- Joins two legs of a robot's test-load frame near their lower ends.
- The legs are 100 mm square tubes with 8 mm corner radii. Their facing sides are 490 mm apart.
- Datum: the floor under the legs. The tie's centre lies 85 mm above it, midway across the legs' width.
- A lift truck picks up the frame from below, with forks 40 mm thick that must slide in under the tie.
- Load: the frame weighs 88 kg, and two opposite ties share it on the forks.
- Welded at both ends; used indoors.
- 240 a year.

Fork clearance limits the section. A 60 mm square tube centred 85 mm above the floor leaves 55 mm below it. A 100 mm tube would leave only 35 mm and block the 40 mm forks.

The load is small. Half the frame is 432 N; even in the middle of the 490 mm span it bends the tie with 53 N m. With a 4 mm wall that makes under 4 MPa.

The width also suits the joint. The leg's flat is 100 − 2 × 8 = 84 mm wide, so 12 mm remains on each side of the tie for a fillet weld.

The tie is S235 tube, sawn square to 490 mm so that it fits between the legs without shaping. It is painted with the frame.

The model, in build123d:

```python
"""Load tie. The origin is the centre of one end, on a leg's side and 85 mm above the floor; Z runs along the tie to the other leg, and Y points up."""

from build123d import *

LOAD_SIDE = 690
LOAD_TUBE = 100
LOAD_WALL = 4
LOAD_TIE = 60
side = LOAD_TIE
length = LOAD_SIDE - 2 * LOAD_TUBE

with BuildPart() as tube:
    with BuildSketch():
        RectangleRounded(side, side, 2 * LOAD_WALL)
        RectangleRounded(side - 2 * LOAD_WALL, side - 2 * LOAD_WALL, LOAD_WALL, mode=Mode.SUBTRACT)
    extrude(amount=length)

result = tube.part
```
